This block is the core of the electromagnet that clamps a portable drilling machine to steel: with one bought 50 W coil, potted to suit the block, it must pull at least 9 kN on 25 mm plate, from a face no larger than 100 x 200 mm. Measured from the face's centre, with x pointing away from the cutter, the parts on top are held by M8 screws, which reach in 12.5 mm at most, at (-61, 0), (-61, ±18), (-35, ±31) and (43, 0), the coil's leads and an M4 earth screw must come up inside a 24 mm opening at (63, -14), and an M8 eye bolt for a safety chain goes in the rear end. The cutter pushes the machine up with 1,500 N at x = -147, among swarf and cutting oil; 1,500 blocks are needed a year.

Pull comes from face area: 1.02 N per mm² at 1.6 T. In a 170 x 86 mm face, a 124 x 42 pole has 5,120 mm², and the rim outside a 12 mm coil groove has 5,250, so one flux loads both nearly alike and gives 10.3 kN.

Length also resists tipping. About the rear edge the thrust needs 1,500 x 232 / 85 = 4.1 kN.

The block is mild steel S235, which carries flux well and costs little. It is milled from bar, and the face is ground, because any air gap costs pull. The groove's rounded corners let an end mill run round it.

The groove is 39 mm deep in a height of 60. The 21 mm roof gives the flux 315 x 21 = 6,600 mm² round the pole, more than the pole itself. It also holds the threads: at full diameter the M8 tapping holes stop 4 mm above the groove, and the chain eye sits 49 mm up, clear of the coil.

The point of a 6.8 mm drill takes up 2 of those 4 mm, which leaves 2 mm of steel under it. So the M8 threads are 14.5 mm deep, enough for the screws' 12.5 mm, and their tapping holes 17. With tapping holes of 19 mm, the four over the groove, at (-61, ±18) and (-35, ±31), would just break into it.

The part in CadQuery (millimetres):

```python
"""Magnet."""

import cadquery as cq

PITCH = {3: 0.5, 4: 0.7, 5: 0.8, 6: 1, 8: 1.25, 10: 1.5}  # ISO metric coarse
MAGNET_X, MAGNET_L, MAGNET_W, MAGNET_H, MAGNET_R = 147, 170, 86, 60, 4
POLE_L, POLE_W, POLE_R, COIL_W, COIL_H = 124, 42, 10, 12, 39  # 10.3 kN at 1.6 T
LEAD_AT, MAGNET_EARTH = ((POLE_L + COIL_W) / 2, -10, MAGNET_H), (58, -19, MAGNET_H)  # coil leads and earth screw
EYE_AT, EYE_THREAD = (MAGNET_L / 2, 0, 49), 15  # for the safety chain
BRACKET_BOLTS = [(86, y) for y in (-18, 0, 18)]
BODY_X = 110
FOOT_BOLTS = [(2, -31), (2, 31), (80, 0)]


def drill(body, plane, places, d, depth):
    return body.cut(plane.pushPoints(places).circle(d / 2).extrude(-depth))


def tap(body, plane, places, d, depth, pitch=None):
    """A thread, and its tapping hole two pitches deeper."""
    pitch = pitch or PITCH[d]
    body = drill(body, plane, places, d, depth)
    return drill(body, plane, places, round(d - pitch + 0.001, 1), depth + 2 * pitch)


MAGNET_BOLTS = [(x - MAGNET_X, y) for x, y in BRACKET_BOLTS] + [(x + BODY_X - MAGNET_X, y) for x, y in FOOT_BOLTS]


def rounded_block(length, width, height, radius):
    return cq.Workplane("XY").rect(length, width).extrude(height).edges("|Z").fillet(radius)


def make_coil(play=0.1, gap=0.5):
    outer = rounded_block(
        POLE_L + 2 * (COIL_W - play), POLE_W + 2 * (COIL_W - play), COIL_H - gap, POLE_R + COIL_W - play
    )
    inner = rounded_block(POLE_L + 2 * play, POLE_W + 2 * play, COIL_H - gap, POLE_R + play)
    return outer.cut(inner).translate((0, 0, gap))


top = cq.Workplane("XY")
end = cq.Workplane("YZ", origin=EYE_AT)

magnet = rounded_block(MAGNET_L, MAGNET_W, MAGNET_H, MAGNET_R).cut(make_coil(0, 0))
magnet = tap(magnet, top, [(x, y, MAGNET_H) for x, y in MAGNET_BOLTS], 8, 14.5)  # leaves 2 mm between the drill's point and the groove
magnet = drill(magnet, top, [LEAD_AT], 8, MAGNET_H - COIL_H)
magnet = tap(magnet, top, [MAGNET_EARTH], 4, 8)
magnet = tap(magnet, end, [(0, 0)], 8, EYE_THREAD)

result = magnet
```
